Design the plate that ties a bearing housing into a turning spherical cage. Take the cage's centre as datum, x crosswise. The plate lies on the +x side of the plane x = 0, opposite its mirror image, between two flat faces of the cage's frame. Each lies 25.4 mm inside a plane that contains the x axis and stands 22.5 degrees to one side of z; both can be welded to within 150 mm of that axis. The housing is a steel cylinder of 640 mm outside radius. Its axis passes through the centre, in the plane x = 0, tilted 22.5 degrees from z toward +y, and its wall stands from 675 to 1,010 mm out. It holds a 7.6 t rotor; this plate takes up to a quarter of that, 19 kN, in any direction. The rotor sweeps 1,050 mm of radius, and 1,140 is the outer limit. Radiation is stopped elsewhere. Yearly need: 30.

Load comes in round the housing and leaves into the frames, so the plate follows a sphere and meets the cylinder along a curved edge. I use 38.1 mm S355 with an inner radius of 1,060 mm, clear of the rotor by 10.

The plate is flame-cut, hot-pressed, then trimmed. The housing takes away most of the end at x = 0; only a strip beside the far frame reaches that plane. The pressing direction therefore leans 50 degrees toward the x axis, over the bulk of what is left. Every edge is trimmed along that direction, which opens it into a weld groove. Against the housing the edge is cut to 640.1 mm, a root gap of 0.1.

A three-cornered window, 410 mm wide at its base before its corners are rounded, saves about 36 kg. It is kept small because the housing's cut-out already narrows the plate. Its corner leaves a strip 40 mm wide beside the housing, a little more than the plate's thickness. With its base 25 mm farther from its tip, at the same width, the window would save another 1.5 kg, but the strip would be only 18 mm wide, less than half the plate's thickness, and the deep weld there would overheat and warp it.

CAD program (build123d, mm):

```python
"""Upper petal right."""

from functools import cache
from math import radians, sin, tan
from build123d import *

IN_2 = 50.8
IN_1_HALF = 38.1
FIT_UP = 0.1                                # root gap of a weld
CAGE_BORE = 1060
RIB_END = 150
RIB_GAP = IN_2 / 2 + FIT_UP                 # from the middle plane of a frame to the plate's edge
LUNE = 45
UPPER_PULL = 50
UPPER_WINDOW = (-218, 400, 205)             # base, apex, half width; its corner keeps 40 from the housing's weld
TURRET_R = 640


def way(frame, *xyz):
    return [round(v, 5) + 0.0 for v in ((frame * Pos(*xyz)).position - frame.position).normalized()]


CUT = Mode.SUBTRACT


def outline(*points):
    """A polygon of corners (x, y) or (x, y, radius)."""
    with BuildSketch(mode=Mode.PRIVATE) as sketch:
        Polygon(*[p[:2] for p in points], align=None)
        for x, y, radius in [p for p in points if len(p) == 3]:
            fillet(sketch.vertices().sort_by_distance((x, y, 0))[0], radius)
    return sketch.sketch


def slab(sketch, z0, z1, at=Location(), mode=Mode.ADD):
    extrude(at * Pos(0, 0, z0) * sketch, amount=z1 - z0, dir=way(at, 0, 0, 1), mode=mode)


def rod(d, z0, z1, *where, mode=Mode.ADD):
    with Locations(*[at * Pos(0, 0, z0) for at in where or [Location()]]):
        Cylinder(d / 2, z1 - z0, align=(Align.CENTER, Align.CENTER, Align.MIN), mode=mode)


def hole(d, z0, z1, *where):
    rod(d, z0, z1, *where, mode=CUT)


def window_corners(window):
    base, apex, half_width = window
    return (base, -half_width, 55), (apex, 0, 45), (base, half_width, 55)


def petal(pull, window, turret_side=0):
    """Half a lune of the cage about its centre, turned so that z is the pressing direction, pull degrees from the brief's z toward its x; its trimmed edges open into weld grooves."""
    frame, far = Rot(0, -pull, 0), 2 * CAGE_BORE
    with BuildPart(mode=Mode.PRIVATE) as inside:
        Sphere(CAGE_BORE, rotation=(90, 0, -90))
        apex, slope = RIB_GAP / sin(radians(LUNE / 2)), tan(radians(LUNE / 2))
        wedge = outline(*[(s * (z - apex) * slope, z) for s, z in ((-1, RIB_END), (1, RIB_END), (1, far), (-1, far))])
        slab(wedge, FIT_UP, far, frame * Location(Plane.YZ), Mode.INTERSECT)
        if turret_side:
            hole(2 * (TURRET_R + FIT_UP), 0, far, frame * Rot(-turret_side * LUNE / 2, 0, 0))
    with BuildPart() as part:
        add(Solid.extrude(inside.faces().filter_by(GeomType.SPHERE)[0], (0, 0, 200)))
        Sphere(CAGE_BORE + IN_1_HALF, rotation=(90, 0, -90), mode=Mode.INTERSECT)
        slab(outline(*window_corners(window)), 0, far, mode=CUT)
    return part.part


@cache
def make_upper_petal_right():
    return petal(UPPER_PULL, UPPER_WINDOW, turret_side=1)


result = make_upper_petal_right()
```
